Each suspension arm of a tracked vehicle is a 15 mm steel plate that swings between two frame plates 50 mm apart, and needs a bearing carrier at each of its two pivots. The carrier sits centrally in the arm and is fixed to it for good. It holds two flanged bronze bushes, pressed in from the ends: 24.06 mm outside, 18 mm long under a flange 32 mm across and 3 mm thick, on a 20 mm pin. Grease is fed in through the pin, midway between them. The pivot sees up to 2.3 kN across the pin and a tilting moment of about 150 N m when the vehicle turns, in mud. Quantity: 480 a year.

Length comes from the stack: 50 mm less two 3 mm flanges leaves 44, and I take 43.6 so that the arm swings with 0.4 mm of end play. Two 18 mm bushes then leave a 7.6 mm chamber between them for the grease.

The long boss is what bears the tilt. The bushes' middles are 25.6 mm apart, so 150 N m puts 5.9 kN on each. With half of the 2.3 kN one may bear 7.0, or 19 MPa over 20 x 18 mm. A boss only as long as the plate is thick could not hold them both.

It is turned from S355 tube, which welds to the arm without preheat. The outside is 32 mm, flush with the bush flanges, and leaves a 4 mm wall. Welding pulls the bore out of round, so it is turned small and reamed to 24 mm afterwards. All edges have a 0.6 mm chamfer, which leads the bushes in.

CAD program (CadQuery, mm):

```python
"""Arm boss."""

import cadquery as cq

BOSS_D = 32
BOSS_L = 43.6
BUSH_D = 24

result = (
    cq.Workplane("XY")
    .circle(BOSS_D / 2)
    .circle(BUSH_D / 2)
    .extrude(BOSS_L / 2, both=True)
    .faces("<Z or >Z")
    .edges()
    .chamfer(0.6)
)
```
